- Holds a 7 kg battery down in a mobile robot, and comes off whenever the battery is changed.
- Datum: centre of the battery's top face. Two posts with M5 threads stand at y = ±124; their tops are 2 mm above that face.
- Two foam pads, 20 × 55 mm and 3 mm thick, go between strap and battery at y = ±82. Between them the battery has its handle.
- It passes down through a frame opening 264 mm long in y. The deck is 23.7 mm above the post tops.
- Load: 70 N upward from the battery, without the pads coming loose.
- 20 a year, dry surroundings.

The pads are squeezed by only 1 mm, so stiffness decides the shape. A flat strip 30 × 2.28 mm would carry the 35 N at each pad, but it would bow by about 1 mm at the pads, which uses up their squeeze and lets the battery rattle. With its edges folded up to 14 mm the same sheet bends by less than 0.1 mm.

So the strap is a channel, laser cut from mild steel, folded and zinc plated. It opens upward: its flat underside takes the pads and lies on the posts, and the screw heads sit down between the flanges. At 14 mm high it stays well below the deck.

The length is 262 mm, which leaves 1 mm at each end in the frame's opening. Two 5.5 mm holes stand 248 mm apart, over the posts. With two screws out, the strap lifts straight up.

The model, in build123d:

```python
"""Battery strap. A channel, open at the top, that presses the battery into its tray.
Its underside lies on z = 0, at the post tops, 2 mm above the brief's datum."""

from build123d import *

STEEL_T = 2.28
CLEAR = {3: 3.4, 4: 4.5, 5: 5.5, 6: 6.6, 8: 9}  # clearance holes
STRAP_L, STRAP_W, STRAP_H, STRAP_SCREWS = 262, 30, 14, 248  # strap and battery both pass through the frame


def grid(dx, dy):
    return [Pos(x, y) for x in sorted({-dx / 2, dx / 2}) for y in sorted({-dy / 2, dy / 2})]


def bent_section(middle, t):
    """Sheet of thickness t along a middle line, bent at an inside radius of t."""
    with BuildSketch() as section:
        with BuildLine():
            FilletPolyline(*middle, radius=1.5 * t)
        trace(line_width=t)
    return section.sketch.clean()


def drill(places, d, depth=None):
    """Holes in the part that is being built, along each place's -z, or right through."""
    for place in places:
        add(place * (Solid.make_cylinder(d / 2, depth, Plane.XY.offset(-depth)) if depth else Solid.make_cylinder(d / 2, 400, Plane.XY.offset(-200))), mode=Mode.SUBTRACT)


middle = (STRAP_W - STEEL_T) / 2
with BuildPart() as strap:
    section = bent_section([(-middle, STRAP_H), (-middle, STEEL_T / 2), (middle, STEEL_T / 2), (middle, STRAP_H)], STEEL_T)
    extrude(Plane.XZ * section, STRAP_L / 2, both=True)
    drill(grid(0, STRAP_SCREWS), CLEAR[5])

result = strap.part
```
